- This shaft turns the leg crank on one side of a toy walking robot; 20,000 are needed a year.
- Positions along the shaft count from the middle of the inner bearing.
- Bearings: round 4.9 mm holes in beams 7.8 mm thick, centred at 0 and 16 mm.
- Driven wheel: centred at 8 mm, between the beams.
- Crank: centred at 24 mm, 7.8 mm thick; nothing may stand out past its outer face, where a leg passes.
- Both hubs have cross holes with 1.9 mm arms. They grip at 4.71 mm across, on a land 2 mm long.
- Load: 0.11 N m at stall, about 67 rpm. If a leg jams, 19 N acts sideways at 40 mm.
- Children push it in and pull it out by hand. It runs dry.

The shaft has to turn in round holes yet drive two hubs, so I give it one cross section all along: 4.75 mm across, with arms 1.88 mm thick. Its rounded arm ends run in the 4.9 mm holes with 0.15 mm of play, and sit 0.04 mm tight in the hubs. Moulded acetal slides dry on the beams and needs no turning.

It is 31.8 mm long, which spans four layers of 8 mm and ends flush with the inner beam's inner face and the crank's outer face. Each tip has a 0.4 mm lead-in, so that a child finds the hole.

Stall torque shears the arms at about 12 MPa. The jammed leg is worse: 19 N x 24 mm beyond the outer bearing, on a section of 7.7 mm³, gives about 60 MPa. That is close to acetal's yield of about 65 MPa and has to be tested. The holes leave no room for a thicker shaft.

The model, in CadQuery:

```python
"""Crank axle, along z; z = 0 is its middle, 12 mm outward from the middle of the inner bearing."""

import cadquery as cq

PITCH = 8
BEAM_T = 7.8
AXLE_D, AXLE_ARM, AXLE_LEAD = 4.75, 1.88, 0.4  # across the arms' ends it is 0.04 tight in the hubs and 0.15 free in the bearings
END_GAP = (PITCH - BEAM_T) / 2

layers = 4
length = layers * PITCH - 2 * END_GAP

# the corners between the arms
corners = (
    cq.Workplane("XY")
    .rarray(AXLE_ARM + AXLE_D, AXLE_ARM + AXLE_D, 2, 2)
    .rect(AXLE_D, AXLE_D)
    .extrude(length / 2, both=True)
)

# a cross axle with a lead-in at each tip
result = (
    cq.Workplane("XY")
    .circle(AXLE_D / 2)
    .extrude(length / 2, both=True)
    .faces("<Z or >Z")
    .edges()
    .chamfer(AXLE_LEAD)
    .cut(corners)
)
```
